One rubber wheel in our card feeder separates the top card from the next, and it needs a hub. It sits on a plain 6 mm shaft in front of a ball bearing. Take the front face of the bearing's inner ring as datum.

The ring is 8.4 mm across, and the hub must push on it without touching the outer ring. The tyre has a 12.5 mm bore, is 12 mm wide and is centred 13 mm ahead of the datum. Between 2 and 3.5 mm ahead stands a card fence with a 17 mm hole; shaft and hub go in through it from the front, before the tyre is on. Working torque is 70 mN m, and a jam can bring 0.5 N m. Dry paper dust. 60 a year.

I turn the hub from 6061 bar, with bore and tyre seat in one chucking so the wheel runs true. It is a 12.5 mm cylinder, 19 long. The tyre is bonded on the front 12 mm, and the same diameter passes the fence's hole with more than 2 mm all round.

At the back a nose, 8 mm across and 1 mm long, bears on the inner ring only. A full-width end could rub on the outer ring.

An M3 set screw fixes it to the shaft. It sits 15 mm from the front end, behind the tyre, where a key still reaches it on the bench. In a jam the grip at the shaft's surface has to be 0.5 / 0.003 = 167 N. The wall is 3.25 mm, so a 3 mm screw doesn't stand out. A 0.5 mm chamfer leads the tyre on.

CAD program (build123d, mm):

```python
"""Wheel hub. Its nose bears on a bearing's inner ring only.

z = 0 is the hub's front end, and z runs back to the bearing: the datum, the ring's front face, is at z = 19.
"""

from build123d import *

UP = (0, 0, 1)
RIGHT, LEFT = (1, 0, 0), (-1, 0, 0)
BACK = (0, 1, 0)
SHAFT_D = 6
HUB_D = 12.5
HUB_L = 19
HUB_SCREW = 15


def at(point, z=UP, x=None):
    """The place whose z axis points along z."""
    return Plane(origin=point, x_dir=x or (BACK if z in (RIGHT, LEFT) else RIGHT), z_dir=z).location


def pins(points, way, d, length, mode=Mode.ADD):
    with Locations(*[at(p, way) for p in points]):
        Cylinder(d / 2, length, align=(Align.CENTER, Align.CENTER, Align.MIN), mode=mode)


def drill(points, way, d, depth):
    pins(points, way, d, depth, Mode.SUBTRACT)


def turned(*profile, mode=Mode.ADD):
    """A body of revolution about z, from (diameter, z) points."""
    with BuildSketch(Plane.XZ) as half:
        Polygon(*[(d / 2, z) for d, z in profile], align=None)
    revolve(half.sketch, Axis.Z, mode=mode)


with BuildPart() as hub:
    turned((SHAFT_D, 0), (HUB_D - 1, 0), (HUB_D, 0.5), (HUB_D, HUB_L - 1), (8, HUB_L - 1), (8, HUB_L), (SHAFT_D, HUB_L))
    drill([(0, 0, HUB_SCREW)], BACK, 3, HUB_D)

result = hub.part
```
